- Purpose: carry one deep-well plate, 127.76 × 85.48 mm and 3 N full, which slides in and out by hand.
- Datum: middle of the width, front edge, upper face.
- It is joined to upright walls 92.3 mm apart. Their rear corners begin to round inward at y = 136.5.
- Two assembly pins run across the rack through 3 mm holes at y = 21 and 117, 6 mm below the upper face, and locate the shelf.
- A loose 3 mm rod passes down at x = 0, y = 4.5. A sliding plate may knock it with 9 N.
- The next plate below leaves 1.9 mm under the upper face over its 85.48 mm width.
- A shelf beside a handle also takes 200 N sideways, spread along its side.
- Frost, washing, 121 °C in the autoclave.
- Quantity: 12,000 a year.

At 12,000 a year a progressive die pays: it pierces, notches, coins, folds and cuts off each shelf from 0.5 mm 304 coil.

Taken as a strip 91.3 mm long between its flanges, the sheet sags about 0.11 mm under a full plate. That leaves 1.3 mm above the plate below. The sideways 200 N runs in the plane of the sheet, at 200 / (136 × 0.5) = 3 MPa. It enters through the flange, though, at welds about 5 mm below the sheet, and bends the flange at 200 × 5 / (136 × 0.5² / 6) = 176 MPa. That is under the 205 MPa yield of 304, but with little to spare, so the welds must lie no lower.

Both sides turn down 10 mm. The plate above slides on a flat face, and the flanges offer a flat lap for spot welds and the pin holes. Their lower corners are rounded 2 mm. Fingers pass the front edges of sheet and flanges, which shearing leaves sharp, so these get a 0.15 mm chamfer on both faces. That leaves 0.2 mm of the sheet's thickness flat between them. The die coins the chamfers before it folds the flanges, and the strip carries each shelf by its rear edge, so that the front is free for coining. The program states the chamfer's size but doesn't draw it.

The shelf is 136 mm deep, 0.5 mm short of the walls' rounded corners. The rod hole is 5 mm, so a frosted rod still passes, and it leaves 2 mm of sheet to the front edge.

The part in CadQuery (millimetres):

```python
"""Shelf."""

import cadquery as cq

COLUMN_PITCH = 92.8
DEPTH = 140
SHEET, END_SHEET = 0.5, 1  # stock thicknesses
FRONT = 2 * SHEET  # the rack's front, where DEPTH, PIN_YS and ROD_Y start, lies this far before the shelf
BAY = COLUMN_PITCH - SHEET
WALL_DEPTH = DEPTH - SHEET - FRONT
SHELF_DEPTH = WALL_DEPTH - 2 * END_SHEET - 0.5  # clear of the walls' rounded rear corners
SHELF_FLANGE = 10
SHELF_CORNER = 2
EDGE_BREAK = 0.15  # chamfer on both faces of the front edges, coined before folding, not drawn
PIN_HOLE, PIN_DOWN, PIN_YS = 3, 6, (22, DEPTH - 22)  # pins hold shelves to dividers for welding
ROD_HOLE, ROD_Y = 5, 5.5

inside = (
    cq.Workplane("XY", origin=(0, 0, -SHELF_FLANGE))
    .box(BAY - 2 * SHEET, SHELF_DEPTH, SHELF_FLANGE - SHEET, centered=(True, False, False))
    .edges("|Y and >Z").fillet(SHEET)
)
rod_hole = (
    cq.Workplane("XY", origin=(0, ROD_Y - FRONT, 0))
    .circle(ROD_HOLE / 2)
    .extrude(2 * SHEET, both=True)
)
pin_holes = (
    cq.Workplane("YZ")
    .pushPoints([(y - FRONT, -PIN_DOWN) for y in PIN_YS])
    .circle(PIN_HOLE / 2)
    .extrude(BAY, both=True)
)

shelf = (
    cq.Workplane("XY", origin=(0, 0, -SHELF_FLANGE))
    .box(BAY, SHELF_DEPTH, SHELF_FLANGE, centered=(True, False, False))
    .edges("|Y and >Z").fillet(2 * SHEET)
    .cut(inside)
    .edges("|X and <Z").fillet(SHELF_CORNER)
    .cut(rod_hole)
    .cut(pin_holes)
)

result = shelf
```
